Each output of an alternator winding needs a permanent joint between one flexible lead and four stripped winding wires. The lead has 8 mm² of strands, 3.6 mm across; the wires are solid copper, 1.45 mm thick, and come from the opposite end. The joint carries 40 A rms in a winding that may reach 185 °C. Once covered by a sleeve with a 0.5 mm wall, it is folded in sideways through a slot mouth 6.3 mm wide, and lies along a slot 26 mm deep. With three to a machine, 300,000 are used a year.

Solder could soften at 185 °C, so I crimp both sides into one barrel. It is a plain length of soft ETP copper tube, sawn and tinned: copper for the current, soft so that it closes without cracking.

The 3.8 mm bore takes the 3.6 mm strands. It also takes the four wires, which as a square bundle measure 2.41 × 1.45 = 3.5 mm. The outside is 5.0 mm, so the sleeved joint measures 6.0 mm and passes the slot mouth with 0.3 mm to spare. The wall gives 8.3 mm² of copper, or 40 / 8.3 = 4.8 A/mm² where the current passes from one side to the other.

At 14 mm long, each end has 6 mm of crimp, with 2 mm between them left round. The crimps close to 4.2 mm on the wires and 4.4 mm on the lead, and reduce the copper inside by 17%.

CAD program (FreeCAD, mm):

```python
"""Splice barrel. As crimped: the lower half on two pairs of stripped tails, the upper on a lead."""

import FreeCAD as App
import Part
from FreeCAD import Vector
from math import pi, sqrt

SPLICE_L = 14
SPLICE_D = 5
SPLICE_BORE = 3.8
TAILS_D = 2.65  # four stripped wires as crimped, their section reduced by 17%
CRIMPED_D = 2.9  # the strands as crimped, their section reduced by 17%


def turned(outside, inside=None):
    """A round body between two outlines of r, z; solid if it has no inside."""
    inside = inside or [(0, outside[0][1]), (0, outside[-1][1])]
    points = [Vector(r, 0, z) for r, z in outside + inside[::-1]]
    profile = Part.Face(Part.makePolygon(points + points[:1]))
    return profile.revolve(Vector(0, 0, 0), Vector(0, 0, 1), 360)


def crimped_r(outside, bore, copper):
    """Outer radius of a barrel once it is closed on so many mm2."""
    return round(sqrt((outside**2 - bore**2) / 4 + copper / pi), 2)


def splice_outline():
    """As crimped: r, z."""
    tails = crimped_r(SPLICE_D, SPLICE_BORE, pi * TAILS_D**2 / 4)
    lead, middle = crimped_r(SPLICE_D, SPLICE_BORE, pi * CRIMPED_D**2 / 4), SPLICE_L / 2
    return [(tails, 0), (tails, middle - 1), (SPLICE_D / 2, middle), (lead, middle + 1), (lead, SPLICE_L)]


outside = splice_outline()

result = turned(outside, [(d / 2, z) for d, (_, z) in zip((TAILS_D, TAILS_D, SPLICE_BORE, CRIMPED_D, CRIMPED_D), outside)])
Part.show(result)
```
